A sprue closing between two gripper jaws must move this part toward an inductive sensor. From the jaw's pivot (x forward, y outward), it swings in a slit 3.3 mm wide on a 3 mm pin at (14.7, -5.3), and a 2 mm pin at (35.7, -2.4) can limit it. The slit's floor is at y = -2.5 as far as x = 27.5; ahead of that it is open. The jaw's teeth run from (11.8, -8.4) at 6 degrees to x = 38.6 and must carry the 28 N grip, not this part. A 1.8 mm spring pushes it out at (24.1, -4.4). The sensor looks inward from y = 2.3 around x = 32; with steel that fits the slit, it should be on within 0.84 mm and off beyond 1.7 mm. No adjustment is wanted on 1,500 a year.

The sensor's limits hold for steel and the slit suits a 3 mm sheet, so the lever is laser cut from DC01 and zinc plated. Its working edge starts 0.3 mm below the teeth at the root and leans 1.8 degrees instead of 6, which puts the tip 1.6 mm proud.

Pressed flush there, it turns 1.6 / 22.9, or 4 degrees. The flag, at y = 0.4, then moves from 1.9 to about 0.7 mm from the sensor, on either side of the switching limits. Only that edge is critical, so it is ground true to the reamed holes and nothing needs setting.

The hole round the stop pin is 3.7 mm and allows 4.5 degrees, so the lever can sink below the teeth and leave the grip to them: on its stop it lies at least 0.05 mm below them all along. An edge that started level with the teeth and leaned 2.5 degrees would still stand up to 0.2 mm proud there, behind x = 26, and take the grip itself. The sensor is sure of a sprue from x = 21 forward. A 3 mm notch seats the spring. The long edges that meet the sprue are rounded to 1 mm.

CAD program (CadQuery, mm):

```python
"""Detection lever."""

from math import cos, degrees, hypot, radians, sin, tan
import cadquery as cq

JAW_L = 38.6
TEETH_ANGLE = 6
HINGE = (14.7, -5.3)
STOP = (35.7, -2.4)
STOP_D = 2
SPRING_PIN_GRIP = 0.03  # the slotted pins are 0.3 or more oversize when free, and are drawn nearly as fitted
POCKET_FLOOR = (23.5, 1.1)
LEVER_T, LEVER_ROOT, LEVER_ANGLE, LEVER_CHAMFER, LEVER_FILLET = 3, (12, -8.1), 1.8, 1, 0.5  # on its stop, the edge lies at least 0.05 below the teeth
LEVER_ROUND = 1  # both edges that the sprue meets
LEVER_EYE, LEVER_WAIST = (16, -2.9), (28, -3.9)  # the back stays 0.3 off the slit's floor
FLAG_X, FLAG_Y = 28.7, 0.4  # the ground edge that the sensor sees
LEVER_SPRING_L, LEVER_SEAT_W = 5.5, 3  # the spring as fitted, and its notch
LEVER_HOLE_D, LEVER_STOP_HOLE_D = 3.1, 3.7  # the stop pin's play lets the lever sink below the teeth, which then carry the grip


def turned(point, angle, origin=(0, 0)):
    """A point turned by an angle and shifted to an origin."""
    c, s = cos(radians(angle)), sin(radians(angle))
    return origin[0] + point[0] * c - point[1] * s, origin[1] + point[0] * s + point[1] * c


def on_slope(start, angle, x):
    """The point at x on the line that leaves start at an angle."""
    return x, start[1] + (x - start[0]) * tan(radians(angle))


LEVER_SEAT = turned((0, -LEVER_SPRING_L), TEETH_ANGLE, POCKET_FLOOR)
STOP_ARM = (STOP[0] - HINGE[0], STOP[1] - HINGE[1])
LEVER_SWING = degrees((LEVER_STOP_HOLE_D - STOP_D - SPRING_PIN_GRIP) / hypot(*STOP_ARM))
LEVER_STOP_HOLE = turned(STOP_ARM, -LEVER_SWING / 2, HINGE)


def lever_outline(stock=0):
    """The lever from above; stock is what its flag is given for grinding, 0 for the finished part."""
    tip = on_slope(LEVER_ROOT, LEVER_ANGLE, JAW_L - LEVER_CHAMFER)
    points = [LEVER_ROOT, tip, (JAW_L, tip[1] + LEVER_CHAMFER), (JAW_L, FLAG_Y + stock), (FLAG_X, FLAG_Y + stock),
              LEVER_WAIST, LEVER_EYE, (LEVER_ROOT[0], LEVER_EYE[1]), LEVER_ROOT]
    return (
        cq.Sketch()
        .polygon(points)
        .vertices()
        .fillet(LEVER_FILLET)
        .reset()
        .push([turned((0, LEVER_SPRING_L / 2), TEETH_ANGLE, LEVER_SEAT)])
        .rect(LEVER_SEAT_W, LEVER_SPRING_L, angle=TEETH_ANGLE, mode="s")
        .reset()
    )


lever = cq.Workplane("XY").placeSketch(lever_outline()).extrude(LEVER_T / 2, both=True)

# the long edges are rounded
edge_plane = cq.Plane(
    origin=(*LEVER_ROOT, 0),
    xDir=(*turned((0, 1), LEVER_ANGLE), 0),
    normal=(*turned((1, 0), LEVER_ANGLE), 0),
)
rounded = cq.Sketch().rect(2 * LEVER_T, LEVER_T).vertices().fillet(LEVER_ROUND).reset()
bar = cq.Workplane(edge_plane).center(LEVER_T, 0).placeSketch(rounded).extrude(JAW_L, both=True)
waste = cq.Workplane(edge_plane).rect(2 * LEVER_ROUND, 2 * LEVER_T).extrude(JAW_L, both=True).cut(bar)
lever = lever.cut(waste)

for place, d in ((HINGE, LEVER_HOLE_D), (LEVER_STOP_HOLE, LEVER_STOP_HOLE_D)):
    lever = lever.faces(">Z").workplane(origin=(0, 0, 0)).pushPoints([place]).hole(d)

result = lever
```
